A seal between a plastic lead cover and the flat top of a motor, to IP55.

- Datum: the middle of the cover's front edge; x runs rearward.
- The cover's rim is 28 mm long and 21 mm wide, with 1.5 mm walls. Metal stops hold it 1.2 mm above the motor, whose top falls by 0.1 mm toward the rim's rear end. Two seams between the motor's housings cross under the seal, at x = 13.5 and 18.5; liquid gasket stops them.
- In front a rubber bush for the lead stands on the seal, up to x = 2.65.
- Two steel sleeves, 3.6 mm thick, pass down at x = 16, 5.5 mm to either side. Round each is a boss of the cover, 5.3 mm across and a little less at its foot, which ends level with the rim. Water that follows the screws must not get in.
- Wires and an earth screw need x = 5.3 to 11.7, up to 8.6 mm off the middle, and x = 23.2 to 26.2, up to 3 mm. Two small feet of the cover stand at x = 24.2 to 26, 5.9 to 7.1 mm off it.
- It is laid by hand; its long sides must not slip inward.
- About 96 °C, some oil; 20,000 a year.

Nitrile rubber resists oil and bears the heat, though 96 °C is close to its limit. It is pressed in a mould rather than cut from sheet, because it needs raised lips.

The seal is 1.6 mm thick and is squeezed to 1.2 mm, a quarter of its height. At the rear end, where the motor's top lies lower, it is squeezed to 1.3 mm, just under a fifth, which still seals. It follows the rim's 28 x 21 mm outline with rails 1.8 mm wide, a little more than the cover's wall. The front is a sill 2.65 mm deep, which carries the bush as far as its inner end. The opening ends at x = 26.2, just where the last wire window does.

An ear, 5.8 mm across, rings each sleeve and joins the nearest rail, so the screws are sealed by the same piece. Behind the ears the rails run free, and there a lip 7.5 mm long stands 1.4 mm above each. It lies 0.1 mm inside the cover's wall and keeps the rail from slipping outward. It can't stop an inward slip, which only takes it away from the wall.

Ahead of the ears the rails run free too, for 10.45 mm, and have no lip, as one like those behind would stand in the earth screw's room. So the seal's shape alone would let the rails slip inward, both ahead of the ears and behind them. A thin line of contact adhesive holds each to the motor from x = 3 to 13 and from x = 19 to 26 before the cover goes on. It lies under the rail's outer half only, 1 mm clear of the earth screw's room, so that none reaches the screw's seat.

The part in CadQuery (millimetres):

```python
"""Power gasket. A frame with a sill under the bush, an ear round each screw's sleeve, and lips behind the ears that keep its long rails from slipping outward.
Contact adhesive under the rails' outer half, ahead of the ears and behind them, keeps them from slipping inward."""

import cadquery as cq

MIDDLE_AT = 58
HOUSING_AT = 63
MIDDLE_L = HOUSING_AT - MIDDLE_AT
POWER_AT = 44.5
POWER_L = 28
POWER_W = 21
POWER_WALL = 1.5
POWER_SCREW_AT = MIDDLE_AT + MIDDLE_L / 2
POWER_SCREW_Y = 5.5
BUSH_L = 2.65
GASKET_T = 1.6
GASKET_RAIL = 1.8
GASKET_EAR_D = 5.8
GASKET_LIP = (7.5, 3)
LIMITER_D = 3.6
COVER_SCREWS = [(POWER_SCREW_AT - POWER_AT, side * POWER_SCREW_Y) for side in (-1, 1)]

frame = (
    cq.Workplane("XY")
    .box(POWER_L, POWER_W, GASKET_T, centered=(False, True, False))
    .edges("|Z")
    .fillet(0.8)
)
opening = (
    cq.Workplane("XY", origin=(BUSH_L, 0, 0))
    .box(POWER_L - BUSH_L - GASKET_RAIL, POWER_W - 2 * GASKET_RAIL, GASKET_T, centered=(False, True, False))
    .edges("|Z")
    .fillet(0.5)
)

ear_l = POWER_W / 2 - POWER_SCREW_Y - 1
ears = (
    cq.Workplane("XY")
    .pushPoints(COVER_SCREWS)
    .circle(GASKET_EAR_D / 2)
    .extrude(GASKET_T)
    .pushPoints([(x, y + (ear_l / 2 if y > 0 else -ear_l / 2)) for x, y in COVER_SCREWS])
    .rect(GASKET_EAR_D, ear_l)
    .extrude(GASKET_T)
)
sleeves = cq.Workplane("XY").pushPoints(COVER_SCREWS).circle(LIMITER_D / 2).extrude(GASKET_T)

lips = (
    cq.Workplane("XY")
    .pushPoints([
        (POWER_L - GASKET_RAIL - GASKET_LIP[0] / 2, side * (POWER_W / 2 - POWER_WALL - 0.55))
        for side in (-1, 1)
    ])
    .rect(GASKET_LIP[0], 0.9)
    .extrude(GASKET_LIP[1])
)

result = frame.cut(opening).union(ears).cut(sleeves).union(lips)
```
